A robot's upper arm carries two stop bolts that end its swing at the shoulder. They run in a track in the fixed cheek beside the arm. This part lies between the bolt heads and the arm.

- Seat: a flat pad of cast aluminium, 63 × 21 mm with round ends, with two M8 threads 42 mm apart, 13 mm deep
- Stop bolts: M8, 15 mm under the head; head 16 mm across and 10 mm high, with a plastic sleeve
- From the pad, the cheek's face is 6 mm away and the floor of its track 16 mm
- The drive's peak of 900 N m, 104 mm from the axis, pushes 8.6 kN sideways on one head
- Yearly need: 400

A side push on a bolt head tips it, and its edge would dig into cast aluminium. A steel plate under both heads takes that edge pressure. S235 cut by laser is enough; it is tumbled and painted.

The 4 mm thickness sets three gaps:
- the heads end 4 + 10 = 14 mm from the pad, so 8 mm of each lies in the track and 2 mm is left to its floor
- the plate stays 2 mm off the cheek
- 11 mm of bolt enters the aluminium; without the plate the 15 mm stud would run out of its 13 mm thread

The outline is 60 × 18 mm with round ends, 1 mm wider than the heads on each side and inside the pad. The holes are 9 mm, 42 mm apart.

CAD program (build123d, mm):

```python
"""Stop plate. Its face on the pad is z = 0 and the bolt heads are on the +z side; the origin is on the shoulder's axis, 102 mm from the line of the holes."""

import math
from collections import namedtuple
from build123d import *

LEAD = 0.5  # chamfer at the mouth of a seat
PITCH = {3: 0.5, 4: 0.7, 5: 0.8, 6: 1, 8: 1.25, 10: 1, 14: 1.5, 16: 1.5}  # M10, M14 and M16 are the fine threads of fittings
CLEARANCE = {3: 3.4, 4: 4.5, 5: 5.5, 6: 6.6, 8: 9, 12: 14}
BOX_HALF = 66
BOX_Z = (20, 200)
BOX_BEVEL = 11
FLOOR_PLATE_D = 252
FLOOR_PLATE_T = 4
FLOOR_PCD = 238
REAR_PLATE_T = 4
CONNECTOR_AT = (15, 91)
AIR_INLETS = [(-34, 170), (-34, 138)]
TAG_AT = (0, 268)
TAG_SIZE = (46, 18)
TAG_T = 2
TAG_SCREWS = 29
STOP_AT = [(-21, 102), (21, 102)]
STOP_T = 4
BUFFER_D = 16
Motor = namedtuple("Motor", "name frame length flange pilot pcd m shaft shoulder reach grams")
SERVO = "AC servo motor {} 230 V, {} N m, 6000 rpm at most, with shaft seal, 24 V spring brake and 17 bit multi-turn encoder"
MOTOR_400 = Motor(SERVO.format("400 W", 1.27), 60, 118, 6, 50, 70, 4, 14, 5, 29.5, 1650)
MOTOR_200 = Motor(SERVO.format("200 W", 0.64), 60, 98, 6, 50, 70, 4, 14, 5, 27, 1200)
MOTOR_100 = Motor(SERVO.format("100 W", 0.32), 40, 84, 5, 30, 46, 3, 8, 3.5, 18, 600)
END_WASHER, SMALL_WASHER = (22, 1.5), (12, 1.5)
SLOT, PLATE_T = 1.5, {3: 4, 4: 4, 5: 3}  # tensioning travel each way; motor plates
PLATE_3_SCREWS = [(-37, 0), (37, 0), (0, 37)]  # from the motor's axis
PLATE_3 = [(-24, -24, 6.5), (24, -24, 6.5), (36, 0, 6.5), (24, 25, 6.5), (0, 38, 6.5), (-24, 25, 6.5), (-36, 0, 6.5)]
PLATE_4_SCREWS = [(-22, 37), (22, 37)]  # from the motor's axis
PLATE_4 = [(-24, -24, 6.5), (24, -24, 6.5), (24, 37, 6.5), (-24, 37, 6.5)]
BELT_COVER = (-40, 36, -46, 46)
BELT_COVER_T = 2
BELT_COVER_SCREWS = (32.5, 40, (-2.5, 0))
PLATE_5 = (22, 34)
PLATE_5_SCREWS = [(0, -28), (0, 28)]
CLAMP = (30, 16, 12, 1, 44)  # inside width, height, length, sheet, screw spacing
BOARD = (56, 44, 1.6)
BOARD_AT = (16, 156)
BOARD_SCREWS = (24, 18)
BATTERY_AT = (-40, 84)
BATTERY_SCREWS = 33
CONNECTOR_CUT = (48, 35)
CONNECTOR_SCREWS = (35, 16)
EARTH_AT = {"plate": (-20, 42), "base": (25, 172), "turret": (66.5, 352)}
AIR_PORT = (10, 12, 4, 14)  # thread, across flats, head, length under it
Site = namedtuple("Site", "origin u v way")  # a face to work from: its two directions, and the way out of the metal
X, Y, Z = Vector(1, 0, 0), Vector(0, 1, 0), Vector(0, 0, 1)


def site(way, level=0):
    """A face square to an axis. Places on it are (y, z), (x, z) or (x, y)."""
    u, v, w = {"X": (Y, Z, X), "Y": (X, Z, Y), "Z": (X, Y, Z)}[way[1]]
    return Site(w * level, u, v, w if way[0] == "+" else -w)


def at(s, u=0, v=0, h=0):
    return s.origin + s.u * u + s.v * v + s.way * h


def raised(s, h):
    return s._replace(origin=at(s, h=h))


def spot(s, u=0, v=0, h=0):
    return Plane(at(s, u, v, h), x_dir=s.u, z_dir=s.way).location


def ring(pcd, count, start=0, centre=(0, 0)):
    turns = [math.radians(start + 360 * k / count) for k in range(count)]
    return [(centre[0] + pcd / 2 * math.cos(a), centre[1] + pcd / 2 * math.sin(a)) for a in turns]


def grid(u, v, centre=(0, 0)):
    return [(centre[0] + a * u, centre[1] + b * v) for a, b in ((1, 1), (-1, 1), (-1, -1), (1, -1))]


def rounded(corners):
    """An outline is a list of circles (u, v, radius), anticlockwise, that a taut band runs round; a hollow has a negative radius.
    This gives the one of a polygon whose corners (u, v, radius) are rounded."""
    circles = []
    for a, (u, v, r), b in zip(corners[-1:] + corners, corners, corners[1:] + corners):
        come, go = math.atan2(v - a[1], u - a[0]), math.atan2(b[1] - v, b[0] - u)
        turn = (go - come + math.pi) % math.tau - math.pi
        r = math.copysign(r, turn)
        reach, way = r / math.cos(turn / 2), come + turn / 2 + math.pi / 2
        circles.append((u + reach * math.cos(way), v + reach * math.sin(way), r))
    return circles


def oblong(u0, u1, v0, v1, r=0):
    return [(u0 + r, v0 + r, r), (u1 - r, v0 + r, r), (u1 - r, v1 - r, r), (u0 + r, v1 - r, r)]


def arcs(outline, inset=0):
    """The outline moved in by inset, as (start, middle, end, centre, radius) for each corner; straight lines join them."""
    ways = []
    for a, b in zip(outline, outline[1:] + outline):
        ways.append(math.atan2(b[1] - a[1], b[0] - a[0]) - math.asin((b[2] - a[2]) / math.dist(a[:2], b[:2])))
    out = []
    for (u, v, r), come, go in zip(outline, ways[-1:] + ways, ways):
        turn = (go - come) % math.tau if r > 0 else -((come - go) % math.tau) if r < 0 else (go - come + math.pi) % math.tau - math.pi
        sharp = r == 0 or 0 < r <= inset
        reach = (r - inset) / (math.cos(turn / 2) if sharp else 1)
        turns = [come + turn / 2] * 3 if sharp else [come, come + turn / 2, go]
        out.append((*((u + reach * math.sin(a), v - reach * math.cos(a)) for a in turns), (u, v), 0 if sharp else r - inset))
    return out


def loop(s, outline, h=0, inset=0):
    if len(outline) == 1:
        return Wire.make_circle(outline[0][2] - inset, Plane(spot(s, *outline[0][:2], h)))
    corners, edges = arcs(outline, inset), []
    for (a, m, b, _, r), after in zip(corners, corners[1:] + corners):
        if r:
            edges.append(Edge.make_three_point_arc(at(s, *a, h), at(s, *m, h), at(s, *b, h)))
        edges.append(Edge.make_line(at(s, *b, h), at(s, *after[0], h)))
    return Wire(edges)


def prism(s, outline, low, high, inset=0):
    return Solid.extrude(Face(loop(s, outline, low, inset)), s.way * (high - low))


def turned(profile, s=site("+Z"), centre=(0, 0)):
    """A closed profile of (radius, height) revolved about a place on a face."""
    section = Face(Wire.make_polygon([at(s, centre[0] + r, centre[1], h) for r, h in profile]))
    return Solid.revolve(section, 360, Axis(at(s, *centre), s.way))


def rod(s, centre, d, low, high, top_d=None):
    return turned([(0, low), (d / 2, low), ((top_d or d) / 2, high), (0, high)], s, centre)


Pocket = namedtuple("Pocket", "site outline high")  # a flat floor on the face, with all above it gone inside the outline
Bore = namedtuple("Bore", "site centre d depth lead over", defaults=(0, 0))  # lead: chamfer of a seat; over: cleared above the face
Spigot = namedtuple("Spigot", "site centre d high reach")  # the face, round a boss that is left standing
Holes = namedtuple("Holes", "site places d depth kind over", defaults=("drill", 0))  # drill, ream, tap, or sink (a counterbore)
Track = namedtuple("Track", "site radius width depth start end")  # a groove round the face's origin, anticlockwise between these degrees


def tapped(s, places, m, depth):
    return Holes(s, places, m, depth, "tap")


def cutters(f):
    if isinstance(f, Track):
        first, middle, last = (at(f.site, *ring(2 * f.radius, 1, a)[0], -f.depth) for a in (f.start, (f.start + f.end) / 2, f.end))
        return [Solid.extrude(Face(Edge.make_three_point_arc(first, middle, last).offset_2d(f.width / 2)), f.site.way * f.depth)]
    if isinstance(f, Pocket):
        return [prism(f.site, f.outline, 0, f.high)]
    if isinstance(f, Spigot):
        r = f.d / 2
        return [turned([(r, 0), (f.reach, 0), (f.reach, f.high + 1), (r - LEAD - 1, f.high + 1), (r, f.high - LEAD)], f.site, f.centre)]
    if isinstance(f, Bore):
        r = f.d / 2
        mouth = [(r, -f.lead), (r + f.lead, 0), (0, 0)] if f.lead else [(r, f.over), (0, f.over)]
        return [turned([(0, -f.depth), (r, -f.depth), *mouth], f.site, f.centre)]
    r = f.d / 2
    if f.kind == "tap":  # the thread at its major diameter, and the core hole under it
        core, floor = r - PITCH[f.d] / 2, -f.depth - 2 * PITCH[f.d]
        return [turned([(0, floor), (core, floor), (core, -f.depth), (r, -f.depth), (r, f.over), (0, f.over)], f.site, p) for p in f.places]
    return [rod(f.site, p, f.d, -f.depth, f.over) for p in f.places]


def machine(features):
    """Cuts the features, in their order, from the part that is being built."""
    for f in features:
        add(cutters(f), mode=Mode.SUBTRACT)


def shifted(places, u, v):
    return [(p[0] + u, p[1] + v, *p[2:]) for p in places]


def motor_ring(motor, centre=(0, 0), turn=0):
    return ring(motor.pcd, 4, 45 + turn, centre)


FLOOR_RING = ring(FLOOR_PCD, 6, 30)
REAR_SCREWS = [(side * (BOX_HALF - 6), z) for side in (1, -1) for z in (BOX_Z[0] + 12, sum(BOX_Z) / 2, BOX_Z[1] - 17)]
TAG_HOLES = [(TAG_AT[0] + side * TAG_SCREWS / 2, TAG_AT[1]) for side in (-1, 1)]
CLAMP_X = 58  # on the floor plate
CLAMP_HOLES = [(side * CLAMP[4] / 2, 0) for side in (-1, 1)]
TAG = [(TAG_AT[0] + side * (TAG_SIZE[0] - TAG_SIZE[1]) / 2, TAG_AT[1], TAG_SIZE[1] / 2) for side in (-1, 1)]
STOP_PLATE = [(*p, BUFFER_D / 2 + 1) for p in STOP_AT]
Flat = namedtuple("Flat", "outline t windows cuts", defaults=((),))
TOP = site("+Z")


def holes(places, d):
    return [[(*p, d / 2)] for p in places]


def slots(places, m, along):
    return [[(u + k * SLOT * along[0], v + k * SLOT * along[1], CLEARANCE[m] / 2) for k in (-1, 1)] for u, v in places]


def motor_plate(outline, t, motor, screws, along):
    return Flat(outline, t, [*holes([(0, 0)], motor.pilot + 0.3), *slots(screws, 4, along)], [tapped(raised(TOP, t), motor_ring(motor), motor.m, t + 1.5)])


REAR_OUTLINE = rounded([(y, z, 5) for y, z in ((-BOX_HALF, BOX_Z[0] + 1), (BOX_HALF, BOX_Z[0] + 1), (BOX_HALF, BOX_Z[1] - BOX_BEVEL), (BOX_HALF - BOX_BEVEL, BOX_Z[1]),
                                                (BOX_BEVEL - BOX_HALF, BOX_Z[1]), (-BOX_HALF, BOX_Z[1] - BOX_BEVEL))])
CONNECTOR_HOLES, BOARD_HOLES = grid(*CONNECTOR_SCREWS, CONNECTOR_AT), grid(*BOARD_SCREWS, BOARD_AT)
BATTERY_HOLES = [(BATTERY_AT[0], BATTERY_AT[1] + side * BATTERY_SCREWS) for side in (-1, 1)]
FLAT = {
    "floor": Flat([(0, 0, FLOOR_PLATE_D / 2)], FLOOR_PLATE_T, holes(FLOOR_RING, CLEARANCE[4]), [tapped(raised(TOP, FLOOR_PLATE_T), [(CLAMP_X, u) for u, _ in CLAMP_HOLES], 4, FLOOR_PLATE_T + 1.5)]),
    "rear": Flat(REAR_OUTLINE, REAR_PLATE_T, [*holes(REAR_SCREWS, CLEARANCE[4]), shifted(oblong(-CONNECTOR_CUT[0] / 2, CONNECTOR_CUT[0] / 2, -CONNECTOR_CUT[1] / 2, CONNECTOR_CUT[1] / 2, 4), *CONNECTOR_AT)],
                 [tapped(raised(TOP, REAR_PLATE_T), places, m, REAR_PLATE_T + 2 * PITCH[m]) for places, m in ((BOARD_HOLES + BATTERY_HOLES, 3), ([*CONNECTOR_HOLES, EARTH_AT["plate"]], 4), (AIR_INLETS, AIR_PORT[0]))]),
    "tag": Flat(TAG, TAG_T, holes(TAG_HOLES, CLEARANCE[4])),
    "stop": Flat(STOP_PLATE, STOP_T, holes(STOP_AT, CLEARANCE[8])),
    "belt cover": Flat(oblong(*BELT_COVER, 6), BELT_COVER_T, holes(grid(*BELT_COVER_SCREWS), CLEARANCE[3])),
    "washer": Flat([(0, 0, END_WASHER[0] / 2)], END_WASHER[1], holes([(0, 0)], CLEARANCE[5])),
    "small washer": Flat([(0, 0, SMALL_WASHER[0] / 2)], SMALL_WASHER[1], holes([(0, 0)], CLEARANCE[3])),
    "plate 3": motor_plate(PLATE_3, PLATE_T[3], MOTOR_400, PLATE_3_SCREWS, (0, 1)),
    "plate 4": motor_plate(PLATE_4, PLATE_T[4], MOTOR_200, PLATE_4_SCREWS, (0, 1)),
    "plate 5": motor_plate(oblong(-PLATE_5[0], PLATE_5[0], -PLATE_5[1], PLATE_5[1], 5), PLATE_T[5], MOTOR_100, PLATE_5_SCREWS, (1, 0)),
    "board": Flat(oblong(-BOARD[0] / 2, BOARD[0] / 2, -BOARD[1] / 2, BOARD[1] / 2), BOARD[2], holes(grid(*BOARD_SCREWS), 3.2)),
}
name = "stop"

f = FLAT[name]
with BuildPart() as piece:
    with BuildSketch():
        add(Face(loop(TOP, f.outline)))
        add([Face(loop(TOP, window)) for window in f.windows], mode=Mode.SUBTRACT)
    extrude(amount=f.t)
    machine(f.cuts)

result = piece.part
```
